The mast and the stick of a model digger are each a pair of thin plates that must stay parallel while cylinders work between them. One cross piece is needed in the mast and two in the stick, all the same, so 60,000 a year.

- The plates' inner faces are 17.5 mm apart, and each plate is 3 mm thick.
- Each plate has one slot for the cross piece, 9.1 × 3.1 mm, with both slots in line.
- The kit's screw is 2.3 × 7 mm with a 4.4 mm head, driven from outside.
- Hands will twist and squeeze the links. The joint must hold without glue and come apart again.

Shoulders set the distance and screws keep the plates against them. The body is 17.5 mm between shoulders and 13 mm wide, so each 9 mm tab has a 2 mm shoulder on both sides to keep the plate square.

It is 3 mm plywood, cut on the laser, which also cuts the thread's seat: a slit of 1.6 mm in each tab, in which the 2.3 mm screw forms its own thread. The screw's point stops 7 mm inside the plate's outer face and the slit runs 7.5 mm, so the point never wedges the wood at the slit's end. Between the two slits 8.5 mm stays solid.

Each tab is 2.8 mm long in a 3 mm plate. The head therefore bears on the plate and not on the tab. Rounded tips of 0.4 mm help it into the slots.

CAD program (CadQuery, mm):

```python
"""Spacer. One holds the mast's sides apart, two the stick's."""

import cadquery as cq

PLY = 3
TAB = 9
TAB_RECESS = 0.2  # for each ply that a screwed tab passes, so that the head clamps thin sheet too
SCREWED_TAB_L = PLY - TAB_RECESS
LEAD_IN = 0.4  # on the corners of each tab
SLIT_W, SLIT_L = 1.6, 7.5
SIDE_PLAY = 0.5
CRADLE_IN = 5.25
LINK_IN = CRADLE_IN + PLY + SIDE_PLAY  # mast and stick
SPACER_W = 13

tabs = (
    cq.Workplane("XY")
    .rect(TAB, 2 * (LINK_IN + SCREWED_TAB_L))
    .extrude(PLY)
    .edges("|Z")
    .fillet(LEAD_IN)
)

spacer = (
    cq.Workplane("XY")
    .rect(SPACER_W, 2 * LINK_IN)
    .extrude(PLY)
    .union(tabs)
    .rarray(1, 2 * (LINK_IN + PLY) - SLIT_L, 1, 2)
    .rect(SLIT_W, SLIT_L)
    .extrude(PLY, combine="cut")
)

result = spacer
```
